- Sits at the free tip of a turning ball screw. It steadies the tip inside a sliding tube and backs the upper end-stop buffer.
- Datum: the shoulder where the 32 mm screw steps down to a 25 mm journal.
- Above the shoulder: 10 mm of journal, then a lock nut M25 x 1.5, 38 mm outside.
- Around it: a steel tube with a 51 mm bore that slides 310 mm and does not turn.
- Below it: a ring buffer, 47 mm outside, 35 mm bore, 15 mm high, with its top at the datum.
- Motion: up to 400 rpm, greased.
- Load: about 20 J through the buffer over 5 mm, upwards.
- Needed: 300 a year.

At 400 rpm the rim can rub the steel tube at π x 0.0506 x 400 / 60 = 1.1 m/s, so the collar is turned from CuSn12 bronze.

Its outside is 50.6 mm, which leaves 0.2 mm all round. The screw's tip can wander no further than that, yet the tube slides past freely.

The 10 mm web fills the journal exactly, so the lock nut clamps it against the shoulder. Twenty joules over 5 mm is a mean of 4 kN, which goes through the web into the nut. A rim 2 mm deep hangs below the web, bored to 47.4 mm, and keeps the buffer central. The upper outside edge has a 1 mm chamfer, which leads the tube over it.

CAD program (build123d, mm):

```python
"""Stop collar."""

from build123d import *

BREAK = 0.5
LEAD_IN = 1
JOURNAL = 25
STOP_COLLAR_D, WEB_T = 50.6, 10
BUFFER_SEAT_D = 47.4
BUFFER_SEAT = 2


def barrel(d, z0, z1, mode=Mode.ADD):
    with Locations((0, 0, (z0 + z1) / 2)):
        Cylinder(d / 2, abs(z1 - z0), mode=mode)


def bore(d, z0, z1):
    barrel(d, z0, z1, Mode.SUBTRACT)


def rims(*circles):
    """The round edges given as (diameter, z)."""
    return [e for e in edges().filter_by(GeomType.CIRCLE) for d, z in circles
            if abs(2 * e.radius - d) < 0.2 and (e.arc_center - Vector(0, 0, z)).length < 0.01]


with BuildPart() as collar:
    barrel(STOP_COLLAR_D, -BUFFER_SEAT, WEB_T)
    Hole(JOURNAL / 2)
    bore(BUFFER_SEAT_D, -BUFFER_SEAT, 0)
    chamfer(rims((STOP_COLLAR_D, WEB_T)), LEAD_IN)
    chamfer(rims((JOURNAL, 0), (STOP_COLLAR_D, -BUFFER_SEAT)), BREAK)

result = collar.part
```
